Six cups up to 70 mm across stand on a robot's shelf, and this piece keeps them from toppling when the robot brakes at up to 2.4 m/s²; guests see it, and staff lift it off daily for washing. The shelf has four conical pegs, 9.7 mm across at the foot, 8 mm at the top and 6 mm high: taking the middle between the front two as datum, they stand 164 mm to each side, at 0 and 179 mm rearward. The shelf is 396 mm wide and ends 247 mm behind the datum, a wall stands 31 mm ahead of it in the middle, 60 mm above the shelf, and further off toward the sides, and 2,000 pieces are needed a year.

The cups' weight stays on the shelf, so this piece only has to lean against them. A 4 mm panel, 59 mm above the shelf, holds a cup well above its foot. It is moulded in PC-ABS in one piece with its four posts, so there is nothing to assemble or lose in the wash.

The holes are 80 mm across, which lets a 70 mm cup in and out easily. They stand in two rows of three, 110 mm apart each way, which leaves about 30 mm of panel between neighbours. The middle pair sits 20 mm further back. A shallow rim, 1 mm deep, runs round the edge and the holes.

Each post is 13.8 mm across at its foot and thickens upward for draft. Its bore is 11 mm at the foot, 1.3 mm more than the peg, which lets the plate drop on and lift off by any edge. A 4 mm hole runs on through the top of each post.

That play is there for the moulding. Shelf and plate are both moulded, and uneven shrinkage can make them differ by 0.6 mm over the 328 mm between left and right, about 0.2%. A play of 0.3 mm would take up only half of that, and the plate would then hang about 1 mm up on the cones; 1.3 mm takes up twice the difference. The posts are slim for the sake of the panel's face. More than about 2.4 mm of wall where a post meets the 4 mm panel risks sink marks in the face that guests see, and a post of 14.5 mm with a 10 mm bore, drafted 0.6° outside and 1° inside, would reach 3.9 mm there. With 0.5° of draft on both, the wall is 1.4 mm at the foot and 2.4 mm at the panel.

The part in CadQuery (millimetres):

```python
"""Cup plate. z points up and y ahead; the middle between the front two pegs, at their feet, lies at (0, 30, 522)."""

import math
import cadquery as cq

wall = 3
cove = wall / 2  # radius of the inside corners between a moulding's walls
shelf_z, shelf_h, shelf_lip = 510, 14, 2
shelf_top = shelf_z + shelf_h - shelf_lip
tray_outline = dict(half=198, widest=-40, rear=-217, front_corner=191, rear_corner=(183, -181), front_r=16, rear_r=72, hollow=6)
plate_front = 58
cup_plate_z, cup_plate_t, cup_hole_d, cup_pitch, cup_y, cup_stagger = 580, 5, 80, 110, -14, 20
cup_posts, cup_post_d, cup_post_bore = [(164, 30), (164, -149)], 13.8, 11  # wide bores, as shelf and plate may shrink differently
cup_post_draft = 0.5  # small, so that the posts' walls stay thin at the panel, against sink
cup_plate_wall, cup_vent_d = 4, 4
SIDES = (-1, 1)


def tan(angle):
    return math.tan(math.radians(angle))


def both(points):
    """Each point on the left and on the right."""
    return [(side * x, *rest) for x, *rest in points for side in SIDES]


cup_points = [(x, cup_y - row * cup_pitch - (0 if x else cup_stagger)) for x in (-cup_pitch, 0, cup_pitch) for row in (0, 1)]


def turned(points):
    """A half section (radius, z) turned about z."""
    return cq.Workplane("XZ").polyline(points).close().revolve(360, (0, 0, 0), (0, 1, 0))


def peg(d, z0, z1, taper):
    """A round boss or core pin, d across at z1 and thicker toward z0."""
    return turned([(0, z0), (d / 2 + abs(z1 - z0) * tan(taper), z0), (d / 2, z1), (0, z1)])


def placed(body, points):
    """A copy of the body at each point."""
    return cq.Workplane("XY").pushPoints(points).eachpoint(lambda loc: body.val().moved(loc))


def tray_plan(front, inset=0):
    """The outline that shelf and cup plate share; its front follows the crown of the back wall."""
    size = tray_outline
    nose, flank, corner = (size["front_corner"] - inset, front + size["hollow"] - inset), (size["half"] - inset, size["widest"]), size["rear_corner"]
    corner = (corner[0] - inset * 0.8, corner[1] + inset * 0.8)
    left_nose, left_flank, left_corner = [(-x, y) for x, y in (nose, flank, corner)]
    return (
        cq.Sketch()
        .arc(nose, (0, front - inset), left_nose)
        .arc(left_nose, left_flank, left_corner)
        .arc(left_corner, (0, size["rear"] + inset), corner)
        .arc(corner, flank, nose)
        .assemble()
        .vertices("<Y")
        .fillet(size["rear_r"] - inset)
        .reset()
        .vertices(">Y")
        .fillet(max(size["front_r"] - inset, 2))
        .reset()
    )


def tray_block(*levels, front):
    plans = [tray_plan(front, inset).moved(cq.Location(cq.Vector(0, 0, z))) for z, inset in levels]
    return cq.Workplane("XY").placeSketch(*plans).loft(ruled=True)


cup_plate_top = cup_plate_z + cup_plate_t

under = cup_plate_top - cup_plate_wall
rims = placed(peg(cup_hole_d + 5, under + 1, cup_plate_z - 2, 3), cup_points)
room = (
    tray_block((cup_plate_z - 1, wall + 0.4), (under, wall + 0.6), front=plate_front)
    .cut(rims)
    .faces(">Z")
    .edges()
    .fillet(cove)
)
cup_hole = turned([(0, cup_plate_z - 1), (cup_hole_d / 2, cup_plate_z - 1), (cup_hole_d / 2 + 0.2, cup_plate_top - 0.8), (cup_hole_d / 2 + 1, cup_plate_top), (0, cup_plate_top)])
post = peg(cup_post_d, under + 1, shelf_top, cup_post_draft)
post_bore = peg(cup_post_bore - 2 * (under - shelf_top) * tan(cup_post_draft), shelf_top - 1, under, cup_post_draft)
vent = peg(cup_vent_d, under - 1, cup_plate_top + 1, 1)

result = (
    tray_block((cup_plate_z, 1), (cup_plate_top - 1, 1.1), (cup_plate_top, 2), front=plate_front)
    .cut(room)
    .cut(placed(cup_hole, cup_points))
    .union(placed(post, both(cup_posts)))
    # the posts' roots at the panel
    .edges("%CIRCLE")
    .filter(lambda e: e.radius() < cup_post_d / 2 + 1 and e.Center().z > shelf_top + 1)
    .fillet(cove)
    .cut(placed(post_bore, both(cup_posts)))
    .cut(placed(vent, both(cup_posts)))
)
```
